Function: this wheel takes the drive from the second gear of a servo and passes it to the pinion that it sits on, 410 mN m when stalled, at up to 300 rpm in grease.

Heights are from the ends of its own pinion's teeth (z 0), radii from its axis.

Own pinion: a hardened spigot, 3.99 mm js6, rises from z 0. The wheel must not slip on it.
Driving pinion: 11 teeth, module 0.4, 20°, shift +0.4, axis 9.0 mm away, teeth from z −0.4 to 1.7. Aim for 0.03 mm of backlash from this wheel's teeth.
Above: a fixed bush face at z 1.8.
Below: another gear's face at z −0.4.
Beside: the output shaft, 6.5 mm across, 10.5 mm away.

Annual need: 10,000.

A module of 0.4 on 9.0 mm centres gives 45 teeth in all, so this wheel has 34. A shift of −0.4 balances the pinion's. The tips are then 14.08 mm across and pass the output shaft with 10.5 − 7.04 − 3.25 = 0.21 mm to spare.

The face is 1.7 mm, which leaves 0.1 mm under the bush. At a stall the teeth see 410 / 6.8 = 60 N. With a form factor of 0.3 that is about 295 MPa, too much for brass over a long life. I choose 16MnCr5, turned and hobbed, then case-hardened.

The bore is ground after hardening to 3.97 JS6, so the wheel is 0.012 to 0.028 mm tight on its spigot. Both sizes are held evenly about their middle because the seat is short. I estimate that the loosest pair carries 1.6 times the stall torque, which has to be tested. The disc stays plain: holes would save little.

The model, in build123d:

```python
"""Third wheel."""

from math import acos, cos, pi, radians, sin, tan
from build123d import *

MESH_3 = (0.4, 11, 34, 0.04)
PRESSURE_ANGLE, SHIFT = 20, 0.4  # pinions are shifted out, wheels in
PINION_BACKLASH = 0.01  # the rest comes off the wheel's teeth


def wheel_of(mesh):
    return mesh[0], mesh[2], -SHIFT, PRESSURE_ANGLE, round(mesh[3] - PINION_BACKLASH, 3)


def tip_d(gear):
    return gear[0] * (gear[1] + 2 + 2 * gear[2])


def root_d(gear):
    return tip_d(gear) - 4.5 * gear[0]


THIRD_FACE = 1.7
THIRD_SEAT = 3.97
CUT = Mode.SUBTRACT


def level(z):
    return Plane.XY.offset(z)


def discs(d, z, places=((0, 0),), x=0):
    with BuildSketch(level(z)) as sketch:
        with Locations(*[(x + px, py) for px, py in places]):
            Circle(d / 2)
    return sketch.sketch


def teeth(gear, z=0):
    """Involute teeth, the first one on +x. gear: module, teeth, shift, pressure angle, backlash."""
    module, count, shift, angle, backlash = gear
    angle = radians(angle)
    base, tip, root = module * count / 2 * cos(angle), tip_d(gear) / 2, root_d(gear) / 2
    start = max(base, root)
    pitch_half = (pi / 2 + 2 * shift * tan(angle) - backlash / module) / count

    def flank(r, side, turn):
        roll = acos(min(base / r, 1))
        a = turn + side * (pitch_half + tan(angle) - angle - tan(roll) + roll)
        return r * cos(a), r * sin(a)

    def polar(r, a):
        return r * cos(a), r * sin(a)

    with BuildSketch(level(z)) as sketch:
        with BuildLine():
            for k in range(count):
                turn, step = 2 * pi * k / count, 2 * pi / count
                ThreePointArc(*[flank(r, -1, turn) for r in (start, (start + tip) / 2, tip)])
                ThreePointArc(flank(tip, -1, turn), polar(tip, turn), flank(tip, 1, turn))
                ThreePointArc(*[flank(r, 1, turn) for r in (tip, (start + tip) / 2, start)])
                ThreePointArc(flank(start, 1, turn), polar(root, turn + step / 2), flank(start, -1, turn + step))
        make_face()
    return sketch.sketch


mesh = MESH_3
face = THIRD_FACE
seat = THIRD_SEAT

with BuildPart() as wheel:
    extrude(teeth(wheel_of(mesh)), face)
    extrude(discs(seat, 0), face, mode=CUT)

result = wheel.part
```
